This is the hand-held body of a 16 A outdoor plug, 300,000 a year. Measure backwards from its front face, on the pins' axis. A front housing screws in with a 50 x 3 mm six-start spigot (one start is wider, so it enters one way only), 10 mm long, whose 43.45 mm bore must seal on a 40 x 2 mm O-ring; terminals behind it fill 37 mm across to 27 mm. A sprung, barbed bolt, 6 x 2.9 x 13 mm, slides 3.3 mm at 23.5 mm below the axis and locks the spigot; only a 3 mm screwdriver may reach it. The socket lid hooks on 29 to 31 mm above the axis, at least 34.5 mm back. At the rear, a 43 x 2 mm gland nut with 9 mm of travel presses a keyed clamp, a 33 mm ring with 3 mm fins and a 28.4 mm seal forward with 610 N, round cables up to 15 mm.

The body must join a quick thread, a lock and a gland in one piece, so I injection mould it in flame-retardant PA6.

The O-ring sits on a lip inside the front thread. Its seat is 40.5 mm across, which leaves about 1.47 mm under the spigot's bore and squeezes the cord by a quarter. The bolt's tunnel, 6.4 x 3.2 mm, lies outside that lip, so its 3.5 mm wide screwdriver window lets no water in. Two side slots let the bolt's barbs catch.

The lug is 8 mm wide. Its catch stands 38.5 mm back and rises to 30.5 mm.

A 3.5 mm bulkhead with a 17 mm passage takes the gland's thrust 59.5 mm back. Behind it the neck is bored 37.6 mm at the mouth. Two pairs of ribs in it, 3 mm apart, hold the ring's fins and key the clamp. The gland's axis lies 2 mm low. Low dots and a sunk band mark the grip.

The part in CadQuery (millimetres):

```python
"""Rear housing."""

import math
import cadquery as cq

DRAFT = 0.6
SLOPE = math.tan(math.radians(DRAFT))
PLAY = 0.2
LUG_X, LUG_TOP, LUG_W = -38.5, 30.5, 8  # the socket's lid hooks behind it
COLLAR_R = 27.5
SPIGOT_X = -10
SEAL_BORE_R = 21.75
HOUSING_THREAD = 50
DROP = 2
GRIP_ROWS = [(-72, -DROP, 21.3), (-60, -1.6, 21.7), (-48, -0.9, 21.7), (-33, 0, 21.5), (-17, 0, 22)]  # x, centre, radius
COLLAR = [(0, COLLAR_R, 0.4), (-12.5, COLLAR_R, 4), (-17.5, 22.8), (-19.5, 22.3)]
BEAD_X, BEAD_R = -77, 25
BEAD = [(-69, 20.9), (-71.2, 21.4, 2), (-74, BEAD_R, 2), (BEAD_X, BEAD_R, 1.5)]
LUG = [(-53, 19), (-21.5, 19), (-21.5, 21.5), (LUG_X + 3.5, LUG_TOP, 1), (LUG_X, LUG_TOP, 1), (LUG_X, 25.3)]
LUG_POCKET = [(-41.5, 22.4, 0.2), (-26, 22.4, 0.2), (LUG_X + 3.1, LUG_TOP - 1.7), (LUG_X + 1.6, LUG_TOP - 1.7), (LUG_X + 1.6, 24.4)]
BAND_DEPTH, FIELD_DEPTH, FIELD_L = 0.7, 0.2, 10
BAND_UPPER = [(-57, -4), (-37, 7.5), (-29, 12), (-24, 16), (-21.5, 20.5), (-21, 24)]
BAND_LOWER = [(-63, -25), (-60, -17), (-53.5, -9), (-47.5, -4)]
BELLY_UPPER = [(-18, 5.5), (-25, 7), (-31, 5.5), (-41, -0.5)]
BELLY_LOWER = [(-30.5, 0), (-45, -8.5), (-56, -18.5), (-59.5, -25)]
BLOCK_X, BLOCK_W, BLOCK_Z = -25, 12, -27
DOT_R, DOT_H, DOT_ROW = 0.8, 0.25, 1.6  # grip dots: ball radius, height, distance of the staggered rows
NECK_X, NECK_BORE_R, GUIDE_R = -94, 18.8, 16.6
BULKHEAD_X, BULKHEAD_T = -59.5, 3.5  # the cable seal's seat
BORE_ROWS = [(BULKHEAD_X + BULKHEAD_T, -0.3, 18.1), (-24, 0, 18.75)]
O_RING_X = -3
GROOVE_R = 20.25
GROOVE_W = 2.6
LIP_X, LIP_BORE_R, CORING_X = -0.5, 19, -14.2
TUNNEL_X, TUNNEL_Z, TUNNEL_W, TUNNEL_H = -23.4, -23.5, 6.4, 3.2
SLIDE_TRAVEL = 3.3
BARB_X = -19
BARB_Y = 3.7
PICK_X, PICK_L, PICK_W = -12.5, 1.2, 3.5  # the bolt's slot for a 3 mm screwdriver; the window over it is too narrow for a finger
SCAR_R, SCAR_H = 0.9, 0.5  # room in the tunnel's end for the gate scar on the spring's guide pin
GLAND_THREAD = 43
ENTRY_R = 8.5
FIN_W = 3


def outline(points):
    """A closed sketch; a third number rounds that corner."""
    corners = [p[:2] for p in points]
    sketch = cq.Sketch().polygon([*corners, corners[0]])
    for u, v, radius in (p for p in points if len(p) == 3):
        sketch = sketch.vertices(cq.selectors.NearestToPointSelector((u, v, 0))).fillet(radius).reset()
    return sketch


def turned(points, z=0):
    """Revolves (x, radius) points about an axis along X at height z."""
    return cq.Workplane("XZ", origin=(0, 0, z)).placeSketch(outline(points)).revolve(360, (0, 0, 0), (1, 0, 0))


def oblong(back, front, inner, outer):
    return [(back, inner), (front, inner), (front, outer), (back, outer)]


def lofted(rows, sunk=0):
    """A smooth solid through round sections (x, height of the centre, radius)."""
    sections = [cq.Wire.makeCircle(radius - sunk, cq.Vector(x, 0, centre), cq.Vector(1, 0, 0)) for x, centre, radius in rows]
    return cq.Workplane(obj=cq.Solid.makeLoft(sections))


def drafted(plane, origin, width, height, depth, draft):
    """A block on a centred rectangle; it narrows with depth, or widens if the draft is negative."""
    change = 2 * abs(depth) * math.tan(math.radians(draft))
    return (
        cq.Workplane(plane, origin=origin)
        .rect(width, height)
        .workplane(offset=depth)
        .rect(width - change, height - change)
        .loft()
    )


def dot_row(skin, x, angles):
    """Places for the balls of a row of grip dots, at angles from the underside."""
    chord = cq.Edge.makeLine(cq.Vector(x, 0.01, -COLLAR_R), cq.Vector(x, 0.01, COLLAR_R)).intersect(skin.val())
    heights = [v.Z for v in chord.Vertices()]
    low, high = min(heights), max(heights)
    return [
        cq.Location((x, 0, (high + low) / 2))
        * cq.Location((0, 0, 0), (1, 0, 0), a)
        * cq.Location((0, 0, DOT_R - DOT_H - (high - low) / 2))
        * cq.Location((0, 0, 0), (0, 1, 0), -90)
        for a in angles
    ]


def grip():
    """The solid grip, with its sunk lightning band, and the places of the belly's dots."""
    skin, band_floor = lofted(GRIP_ROWS), lofted(GRIP_ROWS, BAND_DEPTH)
    front = BELLY_UPPER[0][0]
    belly = (
        cq.Workplane("XZ")
        .spline(BELLY_UPPER)
        .lineTo(*BELLY_LOWER[0])
        .spline(BELLY_LOWER)
        .lineTo(front, BELLY_LOWER[-1][1])
        .close()
        .val()
    )
    band = (
        cq.Workplane("XZ")
        .spline(BAND_UPPER)
        .lineTo(front, BAND_UPPER[-1][1])
        .lineTo(*BELLY_UPPER[0])
        .spline(BELLY_UPPER)
        .lineTo(*BELLY_LOWER[0])
        .spline(BELLY_LOWER)
        .lineTo(*BAND_LOWER[0])
        .spline(BAND_LOWER)
        .close()
        .extrude(COLLAR_R, both=True)
        .cut(band_floor)
    )
    field, dots = cq.Face.makeFromWires(belly), []
    for row in range(23):
        x = front - 2.5 - row * DOT_ROW
        for place in dot_row(skin, x, range(-108 + 3 * (row % 2), 109, 6)):
            _, y, z = place.toTuple()[0]
            side = cq.Vertex.makeVertex(x, 0, z)
            by_block = x > BLOCK_X - 1 and abs(y) < BLOCK_W / 2 + 1
            if field.distance(side) < 1e-6 and belly.distance(side) > 1 and not by_block:
                dots.append(place)
    return skin.cut(band), dots


body, dots = grip()
thread_r, neck_r, pilot_r = HOUSING_THREAD / 2, GLAND_THREAD / 2, SEAL_BORE_R - 0.15
groove_back, groove_front, (bore_x, _, bore_r) = O_RING_X - GROOVE_W / 2, O_RING_X + GROOVE_W / 2, BORE_ROWS[-1]

lug_root = outline(LUG).wires().val()
lug_side = lug_root.offset2D(-LUG_W / 2 * SLOPE, "intersection")[0].moved(cq.Location((0, 0, LUG_W / 2)))
lug_half = cq.Solid.makeLoft([lug_root, lug_side], True).moved(cq.Location(cq.Plane.named("XZ")))
lug = (
    cq.Workplane(obj=lug_half)
    .mirror("XZ", union=True)
    .edges()
    .filter(lambda e: abs(e.Center().y) > LUG_W / 2 - 0.1 and e.Center().z > 21)
    .fillet(0.6)
)
recess = cq.Workplane("XZ", origin=(0, -LUG_W / 2, 0)).placeSketch(outline(LUG_POCKET)).extrude(-3)
lug = lug.cut(recess).cut(recess.mirror("XZ"))

rating_field = turned(oblong(-FIELD_L, 0, COLLAR_R - FIELD_DEPTH, COLLAR_R + 1)).intersect(
    cq.Workplane(origin=(0, 0, 18.5)).box(80, 80, 40, centered=(True, True, False))
)

# Collar, then the bead with the gland's neck
part = body.union(turned([(0, 0), *COLLAR, (COLLAR[-1][0], 0)]))
part = part.union(
    turned([(BEAD[0][0], 0), *BEAD, (BEAD_X, neck_r), (NECK_X + 0.8, neck_r), (NECK_X, neck_r - 0.8), (NECK_X, 0)], -DROP)
)
part = part.union(lug).cut(rating_field)

# Block round the slide's tail
block = (
    cq.Workplane("YX", origin=(BLOCK_X + 16 / 2, 0, -19))
    .placeSketch(cq.Sketch().rect(BLOCK_W, 16).vertices().fillet(1.5).reset())
    .extrude(-19 - BLOCK_Z, taper=1)
    .edges("<Z")
    .fillet(1.2)
)
part = part.union(block)

# Front bore: thread, coring, and the lip with the O-ring's seat and retaining bead
part = part.cut(
    turned([(0, 0), (0, thread_r), (SPIGOT_X - 0.5, thread_r), (SPIGOT_X - 0.5, pilot_r + 1.6), (CORING_X, pilot_r + 1.4),
            (CORING_X, pilot_r + 0.1), (groove_back, pilot_r), (groove_back, GROOVE_R + 0.25), (groove_back + 0.7, GROOVE_R), (groove_front, GROOVE_R),
            (groove_front + 0.5, GROOVE_R + 0.15), (LIP_X, GROOVE_R - 0.1), (LIP_X, LIP_BORE_R), (bore_x, bore_r), (bore_x, 0)])
)
part = part.cut(lofted(BORE_ROWS))

# Neck bore and the passage through the bulkhead
part = part.cut(
    turned([(NECK_X, 0), (NECK_X, NECK_BORE_R), (BULKHEAD_X, NECK_BORE_R - (BULKHEAD_X - NECK_X) * SLOPE), (BULKHEAD_X, ENTRY_R, 0.5),
            (BULKHEAD_X + BULKHEAD_T, ENTRY_R + 2), (BULKHEAD_X + BULKHEAD_T, 0)], -DROP)
)

# Guide ribs for the pinch ring's fins
for y in (-GUIDE_R - 1.5, GUIDE_R + 1.5):
    for z in (-FIN_W / 2 - 1.2, FIN_W / 2 + 1.2):
        part = part.union(drafted("YZ", (BULKHEAD_X, y, z - DROP), 3, 2.4, NECK_X - BULKHEAD_X, DRAFT))

# The slide's tunnel, screwdriver window and barb slots, all outside the seal
part = part.cut(drafted("YZ", (TUNNEL_X, 0, TUNNEL_Z), TUNNEL_W, TUNNEL_H, -TUNNEL_X, -DRAFT))
part = part.cut(turned(oblong(TUNNEL_X - SCAR_H, TUNNEL_X, 0, SCAR_R), TUNNEL_Z))
part = part.cut(drafted("XY", (PICK_X - SLIDE_TRAVEL / 2, 0, TUNNEL_Z), SLIDE_TRAVEL + PICK_L + 1, PICK_W, -5, -1))
for y in (-BARB_Y + PLAY / 2, BARB_Y - PLAY / 2):
    part = part.cut(
        drafted("XY", ((TUNNEL_X + BARB_X) / 2, y, TUNNEL_Z + TUNNEL_H / 2), BARB_X - TUNNEL_X, 1.2, -6, -DRAFT)
    )

ball = cq.Workplane().sphere(DOT_R).val()
part = part.union(cq.Compound.makeCompound([ball.moved(place) for place in dots]))

result = part
```
